A wrist joint of a robot arm needs a removable cover over its electronics, tight against wet wiping and safe to bump into. Heights run along the barrel's axis from its crossing with the branch: the housing's rim, 70 mm outside and 63 inside, lies in a plane that crosses the axis at 27 and rises 25° toward the branch, with a foam gasket reaching 35.2 mm from the axis, to be squeezed to 1.35 mm; four pillars with M2.5 threads end at 55.6 on a 55 mm circle, at 45° to the branch, and a release knob reaches 56.1. The cover's screws have a shoulder 3.2 mm across and 2.5 long, and an O-ring under their 4.5 mm heads. With three to an arm, 600 are made a year.

People touch this piece and fitters take it off, so I mould it in PC-ABS, light and with no sharp edges outside. The bead round the rim stands 0.9 mm out from the side, and left bare its edges would be as keen as 65°; the mouths of the screw wells would be sharp too. All of these have a 0.5 mm radius. The wall is 2.2 mm, the sides have 1° of draft and the top edge an 8 mm radius. The top stands at 66, which leaves nearly 8 mm over the knob.

Four bosses reach down to the pillars. Shoulder screws go through their 2.5 mm floors and bottom on the pillars, so the gasket's squeeze is set by length, and the plastic bears only the foam's push. That holds only while a floor is no thicker than the shoulder is long, and both are 2.5 mm, so I give the floors a tolerance of +0/−0.1. A floor at its thinnest lets the foam lift the cap by 0.1 mm at most. The O-rings under the heads seal the holes. The bosses stand under a millimetre from the wall. Webs 5 mm wide fill the narrowest part, so the mould has no thin tongue of steel there.

Draft makes the cap narrower than the gasket where the seam is highest: 34.7 mm of radius against 35.2. A bead 2 mm high round the rim brings it to 35.6 and covers the foam. Inside the bead's radius the rim is still flat to 35.3 there.

CAD program (CadQuery, mm):

```python
"""Small cap."""

import math
import cadquery as cq

CAP_ROUND, CAP_DRAFT = 8, 1
CAP_PROUD, BEAD_PROUD, BEAD_HIGH = 0.3, 1.2, 2  # cap and its rim, over the barrel's radius
CAP_FIELD_DEEP = 0.6
CAP_WELL = 5
CAP_HOLE = 3.5
CAP_BOSS = 8
CAP_FLOOR = 2.5  # moulded to +0/-0.1: the screw's shoulder is 2.5 long and must bottom on the pillar
CAP_EDGE = 0.5  # radius on the bead's edges and the wells' mouths
GASKET_SQUEEZED = 1.35

d, top = 70, 66
slant_z, slant = 27, 25
cap_field, pillar_pcd = 41, 55
cap_wall, cap_web = 2.2, 5
boss_z = 55.6  # underside of the screw bosses

r = d / 2
low = -10
high = top - boss_z
spread = high * math.tan(math.radians(CAP_DRAFT))
boss_angles = [45, 135, 225, 315]


def cap_radius(z, proud=CAP_PROUD):
    """The cap's outside at that level: widest where the seam is lowest."""
    return r + proud - (z - slant_z + r * math.tan(math.radians(slant))) * math.tan(math.radians(CAP_DRAFT))


def drafted(wall=0, proud=CAP_PROUD):
    """The cap's drafted body, with a sharp top edge."""
    z = top - wall
    return (
        cq.Workplane("XZ")
        .polyline([(0, low), (cap_radius(low, proud) - wall, low), (cap_radius(z, proud) - wall, z), (0, z)])
        .close()
        .revolve(360, (0, 0, 0), (0, 1, 0))
    )


def above_slant(offset):
    """Everything above the slanted seam, raised by the offset."""
    a = math.radians(slant)
    plane = cq.Plane(origin=(0, 0, slant_z), xDir=(math.cos(a), 0, math.sin(a)), normal=(-math.sin(a), 0, math.cos(a)))
    return cq.Workplane(plane).workplane(offset=offset).rect(200, 200).extrude(150)


def sunk_field(z):
    return cq.Workplane(
        obj=cq.Solid.makeCone(
            cap_field / 2 - CAP_FIELD_DEEP, cap_field / 2, CAP_FIELD_DEEP, pnt=cq.Vector(0, 0, z - CAP_FIELD_DEEP)
        )
    )


def cap_room():
    """The room in the cap, round its four bosses and their webs."""
    room = drafted(cap_wall).faces(">Z").edges().fillet(CAP_ROUND - cap_wall)
    room = room.cut(sunk_field(top - cap_wall))
    boss = cq.Workplane(
        obj=cq.Solid.makeCone(CAP_BOSS / 2, CAP_BOSS / 2 + spread, high, pnt=cq.Vector(pillar_pcd / 2, 0, boss_z))
    )
    web = (
        cq.Workplane("XY", origin=(pillar_pcd / 2 + 6, 0, boss_z + 0.5))
        .rect(12, cap_web)
        .extrude(high, taper=-CAP_DRAFT)
    )
    for angle in boss_angles:
        room = room.cut(boss.rotate((0, 0, 0), (0, 0, 1), angle))
        room = room.cut(web.rotate((0, 0, 0), (0, 0, 1), angle))
    return room


def on_bead(edge):
    p = edge.positionAt(0.5)
    return edge.geomType() != "LINE" and math.hypot(p.x, p.y) > cap_radius(p.z) + 0.5


def cap_skin():
    """The cap before it is hollowed: dome, rim bead, sunk field and screw wells."""
    dome = drafted().faces(">Z").edges().fillet(CAP_ROUND)
    skin = (
        drafted(proud=BEAD_PROUD)
        .cut(above_slant(GASKET_SQUEEZED + BEAD_HIGH))
        .union(dome)
        .intersect(above_slant(GASKET_SQUEEZED))
    )
    skin = skin.edges().filter(on_bead).fillet(CAP_EDGE)
    skin = skin.cut(sunk_field(top))

    well = cq.Workplane(
        obj=cq.Solid.makeCone(
            CAP_WELL / 2, CAP_WELL / 2 + spread, high, pnt=cq.Vector(-pillar_pcd / 2, 0, boss_z + CAP_FLOOR)
        )
    )  # its seam meets the flat top
    hole = cq.Workplane("XY", origin=(-pillar_pcd / 2, 0, boss_z)).circle(CAP_HOLE / 2).extrude(CAP_FLOOR)
    for angle in boss_angles:
        skin = skin.cut(well.rotate((0, 0, 0), (0, 0, 1), angle))
        skin = skin.cut(hole.rotate((0, 0, 0), (0, 0, 1), angle))

    mouths = [
        cq.Vector(pillar_pcd / 2 * math.cos(math.radians(a)), pillar_pcd / 2 * math.sin(math.radians(a)), top)
        for a in boss_angles
    ]
    return (
        skin.edges()
        .filter(lambda e: any((e.positionAt(0.5) - m).Length < CAP_WELL / 2 + 1 for m in mouths))
        .fillet(CAP_EDGE)
    )


result = cap_skin().cut(cap_room())
```
